This part carries a robot's forearm from the driven side of its elbow. Origin: elbow axis (z) and forearm centre plane; x runs along the forearm.

- Drive hub at z = 55: 19.8 mm spigot, 4 long; six M5 threads on a 34 mm circle; two 5 mm dowels, 3.5 proud, on a 47 mm circle at 150 and 330 degrees.
- The forearm's root sits at x = 93, centred on z = 0: 26 mm spigot, four M5 screws on a 36 mm circle, one 4 mm dowel 18 mm from the centre.
- A separate support cheek lies against z = -55, with M6 screws at x 86, y -27 and 23. It carries no torque.
- The elbow head, 90 mm across, turns between z = ±53.
- The 66 mm upper-arm tube folds to 44 degrees from the forearm, on the +y side.
- Two leads, 3.5 and 2.5 mm, pass from the support cheek into the forearm.
- Torque 70 Nm, peak 140.
- 12 a year.

All the torque enters on one side and leaves in the middle, so the corner between them is the critical place. Two plates screwed together there would put 140 Nm on a few screws. I mill cheek and bridge from one block of 6061-T6, with a 9 mm radius in the inner corner.

The cheek is 10 mm thick. The bridge is 14 thick and 71 high, and is twisted by the torque on its way to the forearm. Where it is lowest, 65 mm, the peak gives about 38 MPa of shear.

That low place is a notch 6 mm deep in the bridge's +y edge. With the arm folded, the bridge's corner would lie 31 mm from the tube's axis, inside its 33 mm radius. The notch brings that to 35.5.

The hub's screw heads are sunk 5 mm, and sockets with 0.05 mm of play take its dowels. A 9 mm bore runs through the bridge from the support side to the forearm's seat, for the leads.

The model, in FreeCAD:

```python
"""Elbow fork."""

import FreeCAD as App
import Part
from FreeCAD import Vector
from math import acos, atan2, cos, degrees, hypot, radians, sin, tan

PITCH = {2.5: 0.45, 3: 0.5, 4: 0.7, 5: 0.8, 6: 1, 8: 1.25, 22: 1.5}
TAP_DRILL = {2.5: 2.05, 3: 2.5, 4: 3.3, 5: 4.2, 6: 5, 8: 6.8}
CLEARANCE = {2.5: 2.9, 3: 3.4, 4: 4.5, 5: 5.5, 6: 6.6}
DRILL_POINT, JIG_POINT = tan(radians(20)), tan(radians(31))
LEAD_IN = 0.5
PIN_PRESS = 0.02
SIZE_80 = {"dowel_circle": 47, "dowel_d": 5, "dowel_l": 12}
DOWEL_DEPTH = 8.5
DOWEL_PLAY = 0.05
CHEEK_DOWELS = 150
PLUG_DOWEL = 4
CHEEK_IN = 55
CHEEK_OUT = 65
CHEEK_CIRCLE = 34
BRIDGE_X, FORK_Y, FORK_NOSE = (79, 93), (-38, 33), 28


def polar(r, angle, centre=(0, 0)):
    return centre[0] + r * cos(radians(angle)), centre[1] + r * sin(radians(angle))


def circle_of(d, count, start=0):
    return [polar(d / 2, start + 360 * k / count) for k in range(count)]


def on(points, z, way=1):
    turned = App.Rotation(Vector(1, 0, 0), 0 if way > 0 else 180)
    return [App.Placement(Vector(x, y, z), turned) for x, y in points]


def within(frame, places):
    return [frame * p for p in places]


def joined_up(corners):
    """A face from corners that are single points, or arcs of three points."""
    edges = []
    for a, b in zip(corners, corners[1:] + corners[:1]):
        if len(a) == 3:
            edges.append(Part.Arc(*a).toShape())
        if (a[-1] - b[0]).Length > 1e-6:
            edges.append(Part.LineSegment(a[-1], b[0]).toShape())
    return Part.Face(Part.Wire(edges))


def poly(*points):
    """A polygon; a third number rounds that corner."""
    corners = []
    for before, p, after in zip(points[-1:] + points[:-1], points, points[1:] + points[:1]):
        here, r = Vector(p[0], p[1], 0), p[2] if len(p) > 2 else 0
        if not r:
            corners.append([here])
            continue
        a = (Vector(before[0], before[1], 0) - here).normalize()
        b = (Vector(after[0], after[1], 0) - here).normalize()
        half = a.getAngle(b) / 2
        middle = (a + b).normalize()
        corners.append([here + a * (r / tan(half)), here + middle * (r / sin(half) - r), here + b * (r / tan(half))])
    return joined_up(corners)


def rect(x0, x1, y0, y1, r=0):
    return poly((x0, y0, r), (x1, y0, r), (x1, y1, r), (x0, y1, r))


def wrap(*circles):
    """The outline that runs anticlockwise round circles (x, y, r); an r of 0 is a corner."""
    normals = [degrees(atan2(b[1] - a[1], b[0] - a[0]) - acos((a[2] - b[2]) / hypot(b[0] - a[0], b[1] - a[1]))) for a, b in zip(circles, circles[1:] + circles[:1])]
    corners = []
    for (x, y, r), come, go in zip(circles, normals[-1:] + normals[:-1], normals):
        sweep = (go - come) % 360
        corners.append([Vector(*polar(r, come + sweep * k / 2, (x, y)), 0) for k in range(3)] if r else [Vector(x, y, 0)])
    return joined_up(corners)


def pad(outline, z0, z1, plane=App.Placement()):
    low = min(z0, z1)
    solid = outline.translated(Vector(0, 0, low)).extrude(Vector(0, 0, abs(z1 - z0)))
    return solid.transformed(plane.toMatrix())


def sink(part, places, *steps):
    """Round holes from corners (diameter, depth)."""
    for place in places:
        for (d0, z0), (d1, z1) in zip(steps, steps[1:]):
            if z1 == z0:
                continue
            if d0 == d1:
                tool = Part.makeCylinder(d0 / 2, z1 - z0, Vector(0, 0, -z1))
            else:
                tool = Part.makeCone(d1 / 2, d0 / 2, z1 - z0, Vector(0, 0, -z1))
            part = part.cut(tool.transformed(place.toMatrix()))
    return part


def drilled(part, places, d, depth, point=0):
    return sink(part, places, (d, 0), (d, depth), *[(0, depth + d / 2 * point)] * bool(point))


def seat(part, places, d, depth):
    """A bore that something fits into, with its lead-in."""
    return sink(part, places, (d + 2 * LEAD_IN, 0), (d, LEAD_IN), (d, depth))


def tapped(part, places, m, grip):
    """Blind threads for screws that go in by grip."""
    thread, core = grip + 1.5 * PITCH[m], TAP_DRILL[m]
    end = thread + 2 * PITCH[m]
    return sink(part, places, (m, 0), (m, thread), (core, thread), (core, end), (0, end + core / 2 * DRILL_POINT))


def tapped_through(part, places, m, depth):
    return drilled(part, places, m, depth)


def pressed(part, places, d, depth, point=0):
    """Reamed holes that grip a dowel."""
    return drilled(part, places, round(d - PIN_PRESS, 2), depth, point)


ACROSS = App.Placement(Vector(0, 0, 0), App.Rotation(Vector(1, 0, 0), 90))  # sketches in x and z, extruded along -y
ALONG = App.Placement(Vector(0, 0, 0), App.Rotation(Vector(0, 1, 0), 90))  # z along a link's x
CHEEK_SCREWS = circle_of(CHEEK_CIRCLE, 6, 30)


def out_dowels(size, start):
    return circle_of(size["dowel_circle"], 2, start)


def dowel_sockets(part, size, places, depth, point=0):
    """Reamed holes with play and a lead-in, for dowels that are fast in the other part."""
    d = size["dowel_d"] + DOWEL_PLAY
    return sink(part, places, (d + 0.6, 0), (d, 0.3), (d, depth), *[(0, depth + d / 2 * point)] * bool(point))


def cheek_sockets(part, size):
    return dowel_sockets(part, size, on(out_dowels(size, CHEEK_DOWELS), CHEEK_IN, -1), size["dowel_l"] - DOWEL_DEPTH + 0.6, DRILL_POINT)


BRIDGE_MID = sum(BRIDGE_X) / 2
BRIDGE_SCREWS, SPIGOT_SCREWS = [(BRIDGE_MID, -27), (BRIDGE_MID, 23)], circle_of(36, 4, 45)
SPIGOT_DOWEL = [(18, 0)]


def fork_outline():
    return wrap((BRIDGE_X[1], FORK_Y[0], 0), (BRIDGE_X[1], FORK_Y[1], 0), (20, FORK_Y[1] - 10, 10), (0, 0, FORK_NOSE), (22, FORK_Y[0] + 10, 10))


def make_elbow_fork():
    """The near cheek and the bridge, from one block."""
    thick = CHEEK_OUT - CHEEK_IN
    fork = pad(fork_outline(), -CHEEK_IN, CHEEK_OUT)
    rim = [e for e in fork.Edges if e.BoundBox.ZMin > CHEEK_OUT - 0.01]
    fork = fork.makeChamfer(2.5, rim)
    profile = poly((-FORK_NOSE - 1, CHEEK_IN), (BRIDGE_X[0], CHEEK_IN, 9), (BRIDGE_X[0], -CHEEK_IN), (BRIDGE_X[1], -CHEEK_IN), (BRIDGE_X[1], CHEEK_OUT, 5), (-FORK_NOSE - 1, CHEEK_OUT))
    fork = fork.common(pad(profile, -50, 50, ACROSS))
    for outline in (rect(25, 82, FORK_Y[1] - 12, FORK_Y[1] + 9, 3), rect(25, 82, FORK_Y[0] - 9, FORK_Y[0] + 6, 3)):
        fork = fork.cut(pad(outline, CHEEK_OUT - 1, CHEEK_OUT))
    fork = fork.cut(pad(rect(BRIDGE_X[0] - 9, BRIDGE_X[1] - 4, -24, 24, 4), 6 - FORK_Y[1], -FORK_Y[1], ACROSS))  # room for the upper arm
    fork = seat(fork, on([(0, 0)], CHEEK_OUT), 20, thick)
    fork = cheek_sockets(fork, SIZE_80)
    fork = sink(fork, on(CHEEK_SCREWS, CHEEK_OUT), (9, 0), (9, 5), (CLEARANCE[5], 5), (CLEARANCE[5], thick))
    fork = drilled(fork, on([polar(CHEEK_CIRCLE / 2, 60)], CHEEK_OUT), 3.4, thick)
    fork = seat(fork, within(ALONG, on([(0, 0)], BRIDGE_X[1])), 26, 11.5)
    fork = tapped_through(fork, within(ALONG, on(SPIGOT_SCREWS, BRIDGE_X[1])), 5, BRIDGE_X[1] - BRIDGE_X[0])
    fork = pressed(fork, within(ALONG, on([(-x, y) for x, y in SPIGOT_DOWEL], BRIDGE_X[1])), PLUG_DOWEL, 6.5, JIG_POINT)
    fork = drilled(fork, on([(BRIDGE_MID, 0)], -CHEEK_IN, -1), 9, CHEEK_IN - 8)  # cable way
    fork = tapped(fork, on(BRIDGE_SCREWS, -CHEEK_IN, -1), 6, 15)
    return fork.removeSplitter()


result = make_elbow_fork()
Part.show(result)
```
